A cast optical housing, open at the top, has to be closed against light and dust. Measurements reach 3 OD, so very little room light may leak in. The lid comes off only for service.

Datum: x and y from the midpoint between the housing's light openings, on the inner face of their wall; height from the machined rim.

- The rim spans x -66.6 to 45.6 and y -32 to 141. Its walls are 4.5 mm wide, 6.9 mm in front.
- Round bosses of about 12 mm across the sides, at x -66 and 45, y 0 and 128, have M3 threads from above.
- The highest part inside, a filter wheel, stays 1.5 mm below the rim.
- 10.5 mm above the rim is the instrument's cover, and cables run between.

No load but its own weight. 1,000 a year, one each.

Since nothing inside rises above the rim, a flat plate is enough. It is laser cut from 1.5 mm aluminium 5052-H32 and anodised black, so that it does not shine inside. With M3 pan heads it takes about 4 mm of the 10.5 mm above the rim, and cables still pass.

Light has to creep across the whole width of a machined wall, 4.5 mm or more, to get in. A folded edge would lengthen that path, but would have to be cut away at each of the four bosses.

The plate is 122 x 173 mm with 4 mm corners. It reaches past the side walls to x -71.5 and 50.5, which puts 5.5 mm of metal outside each screw's centre. In front it ends flush with the housing's face, where motors are mounted. Four 3.4 mm holes match the threads.

The model, in CadQuery:

```python
"""Monochromator lid."""

import cadquery as cq

THIN = 1.5
M3 = 3.4
MONO_X = (-65.5, 44.5)
MONO_Y = (-32, 140)
MONO_BOSSES = [(x, y) for x in (-66, 45) for y in (0, 128)]

lid = (
    cq.Workplane("XY", origin=(MONO_X[0] - 6, MONO_Y[0], 0))
    .box(MONO_X[1] - MONO_X[0] + 12, MONO_Y[1] - MONO_Y[0] + 1, THIN, centered=False)
    .edges("|Z")
    .fillet(4)
)
holes = cq.Workplane("XY").pushPoints(MONO_BOSSES).circle(M3 / 2).extrude(THIN)

result = lid.cut(holes)
```
